It joins two neighbouring AA cells in series, at the end wall of a battery bay. Two go in a toy and one in its remote, so 300,000 a year.

The cells lie side by side, 15 mm apart, with their axes about 7 mm above the bay's floor. They are 49.2 to 50.5 mm long, and the bay is 58.4 mm long with a contact at each end. Either end of a cell may face the part. Each cell must be pressed with at least 1.5 N and no more than 5 N, whatever its length.

At the foot of the wall, in line with each cell, the floor has a slot 3.2 mm wide and 1 mm thick, right through it. The floor is 1.5 mm thick in the toy and 1.4 mm in the remote. The part is pushed in from above, must hold without tools or screws, and must stay put when cells are changed. It carries 1 A, indoors, in air that may be damp. Keep below 14.5 mm above the floor, since the remote's door closes 14.6 mm above it.

One strip of plated spring steel, 0.2 mm thick, is conductor, spring and fastening together. It is blanked and bent in one progressive tool.

With cells in the middle, each end has (58.4 − 50.5) / 2 = 3.95 mm to (58.4 − 49.2) / 2 = 4.6 mm. A leaf 5 mm wide rises behind each cell, turns over at about 13.6 mm and comes down toward it for 8 mm. Free, it reaches 5.75 mm from the wall, so a cell presses it by 1.15 to 1.8 mm. The program draws it pressed, 4.3 mm from the wall with a bend of 163°; its free bend is 151°.

The wall backs the upright but doesn't hold it, so it bends along with the leaf. With EI = 206,000 × 5 × 0.2³ / 12 = 687 N mm², leaf, bend and upright together have about 1.8 N/mm, which should give about 2.1 to 3.2 N, to be measured. The long hairpin is what keeps the force even over that range. A free bend of 155° reaches only 5.3 mm and is pressed by 0.7 to 1.3 mm, which gives 1.2 to 2.3 N: the shortest cell then gets 0.3 N less than the 1.5 N it needs. The single contacts at the ends of the row have the same leaf, and their designer is asked for the same free bend of 151°, since a cell shifts until the leaves at both its ends press alike.

A band 3 mm high along the foot joins the two leaves. Below it, each leaf has a 3 mm tang that widens to 3.8 mm barbs. They are forced through the 3.2 mm slot, catch under the floor by 0.3 mm on each side and hold the part down.

The part in CadQuery (millimetres):

```python
"""Bridge contact, its leaves drawn as a cell presses them; free, they stand further open."""

import math
import cadquery as cq

CELL_PITCH = 15
STRIP_T = 0.2
STRIP_R = 0.8
FREE_BEND = 151  # as the tool must leave it
LEAF_BEND = FREE_BEND + 12  # as drawn, with a cell in
LEAF_W, LEAF_UP, LEAF_L = 5, 12.6, 8  # each leaf is pressed 1.15 by the shortest cell and 1.8 by the longest, with about 2.1 to 3.2 N
TANG_W, BARB_W, TANG_NECK, TANG_L = 3, 3.8, 1.5, 3
TANG_HOLE_D, TANG_HOLE_Z = 0.9, -2  # for a lead, which only the contacts at the ends of the row of cells have; unused here


def polar(radius, degrees, centre=(0, 0)):
    return (centre[0] + radius * math.cos(math.radians(degrees)), centre[1] + radius * math.sin(math.radians(degrees)))


def contact_flat(offsets, top):
    """The strip's outline, with the leaves as far as top."""
    w, t, b = LEAF_W / 2, TANG_W / 2, BARB_W / 2
    tangs = [(x + u, v) for x in offsets for u, v in ((-t, 0), (-t, -TANG_NECK), (-b, -TANG_NECK), (-1.1, -TANG_L), (1.1, -TANG_L), (b, -TANG_NECK), (t, -TANG_NECK), (t, 0))]
    between = [(offsets[1] - w, top), (offsets[1] - w, 3), (offsets[0] + w, 3), (offsets[0] + w, top)] if len(offsets) > 1 else []
    return [(offsets[0] - w, 0), *tangs, (offsets[-1] + w, 0), (offsets[-1] + w, top), *between, (offsets[0] - w, top)]


BRIDGE_LEAVES = [-CELL_PITCH / 2, CELL_PITCH / 2]
offsets = BRIDGE_LEAVES

inner, outer = STRIP_R, STRIP_R + STRIP_T
centre, end = (outer, LEAF_UP), 180 - LEAF_BEND
tip = lambda r: polar(LEAF_L, end - 90, polar(r, end, centre))

part = (
    cq.Workplane("XZ")
    .polyline(contact_flat(offsets, LEAF_UP))
    .close()
    .pushPoints([(x, TANG_HOLE_Z) for x in offsets])
    .circle(TANG_HOLE_D / 2)
    .extrude(-STRIP_T)
)
for x in offsets:
    leaf = (
        cq.Workplane("YZ", origin=(x - LEAF_W / 2, 0, 0))
        .moveTo(*polar(outer, 180, centre))
        .threePointArc(polar(outer, 100, centre), polar(outer, end, centre))
        .lineTo(*tip(outer))
        .lineTo(*tip(inner))
        .lineTo(*polar(inner, end, centre))
        .threePointArc(polar(inner, 100, centre), polar(inner, 180, centre))
        .close()
        .extrude(LEAF_W)
    )
    part = part.union(leaf)

result = part
```
